First gear of a small three-stage drive, on the motor that turns a robot vacuum's side brush.

From the motor's face: a boss rises to 1.6 mm, and the 2 mm shaft ends at 5.3. The shaft is D-cut from 1.8 up, with its flat 0.7 mm from the axis. The mating wheel has 40 teeth of module 0.5 at 20°, profile shift -0.35, and lies between 2.5 and 5.0. Its axis is 12.75 mm away. The stage must reduce by about 3.6 to 1.

The motor runs at 8,000 rpm and gives about 2 N·mm when the brush drags hard. It should be quiet, and run for years on its first grease. 100,000 a year.

The ratio and the centre distance both call for 11 teeth: 40 / 11 = 3.64, and 0.5 x 51 / 2 = 12.75 mm.

A standard 20° gear with fewer than 17 teeth is undercut at its roots. A shift of +0.35, or (17 - 11) / 17, all but removes that, and it balances the wheel's -0.35, so the centre distance stays. It also leaves 1.3 mm of plastic between root and bore.

The tooth force is only 2 / 2.75 = 0.7 N, so the choice goes to quiet running and low friction: moulded acetal.

The pinion is 3.2 mm long, from 2.1 to 5.3, and covers the wheel's face by at least 0.3 mm on each side. The bore is 1.95 mm for a press fit. Its flat takes the torque even if the plastic relaxes, and a small chamfer starts it on the shaft.

The part in OpenSCAD (millimetres):

```openscad
// Side pinion. Z = 0 is its end towards the motor, 2.1 mm from the motor's face; Z points away from the motor.

$fn = 96;

PINION_TEETH = 11;
SHIFT = 0.35;
BACKLASH = 0.07;
PRESS = 0.02;
SHAFT_FLAT = 0.3;  // the motors' shafts are D-cut
SIDE_MODULE = 0.5;

face = 3.2;
shaft = 2;
eps = 0.01;

function polar(r, degrees) = r * [cos(degrees), sin(degrees)];

// Points of the arc from a through b to c, which is less than half a turn.
function arc(a, b, c, steps = 16) =
    let (
        u = b - a,
        v = c - a,
        d = 2 * (u.x * v.y - u.y * v.x),
        centre = a + [v.y * (u * u) - u.y * (v * v), u.x * (v * v) - v.x * (u * u)] / d,
        p = a - centre,
        q = c - centre,
        start = atan2(p.y, p.x),
        sweep = atan2(p.x * q.y - p.y * q.x, p * q)
    )
    [for (i = [0 : steps]) centre + polar(norm(p), start + sweep * i / steps)];

// A spur gear's outline, with a tooth on +X.
module teeth(size, count, shift = 0) {
    pressure = 20;
    pitch = size * count / 2;
    base = pitch * cos(pressure);
    tip = pitch + size * (1 + shift);
    root = pitch - size * (1.25 - shift);
    middle = (max(base, root) + tip) / 2;

    function involute(r) = let (a = acos(min(base / r, 1))) tan(a) - a * PI / 180;
    function half(r) = 180 / PI * ((size * (PI / 2 + 2 * shift * tan(pressure)) - BACKLASH) / (2 * pitch)
                                   + involute(pitch) - involute(r));
    function flank(angle, way, radii) =
        let (p = [for (r = radii) polar(r, angle + way * half(r))]) arc(p[0], p[1], p[2]);

    polygon([
        for (k = [0 : count - 1])
            let (angle = 360 * k / count)
            each concat(flank(angle, -1, [root, middle, tip]), flank(angle, 1, [tip, middle, root]))
    ]);
}

difference() {
    linear_extrude(face) teeth(SIDE_MODULE, PINION_TEETH, SHIFT);

    // D-shaped bore
    translate([0, 0, -eps]) linear_extrude(face + 2 * eps) difference() {
        circle(d = shaft - 2.5 * PRESS);
        translate([shaft / 2 - SHAFT_FLAT, -shaft]) square([shaft, 2 * shaft]);
    }

    // lead-in for the shaft
    translate([0, 0, -eps])
        cylinder(h = 0.3 + eps, r1 = (shaft + 0.4) / 2 + eps * tan(39), r2 = (shaft + 0.4) / 2 - 0.3 * tan(39));
}
```
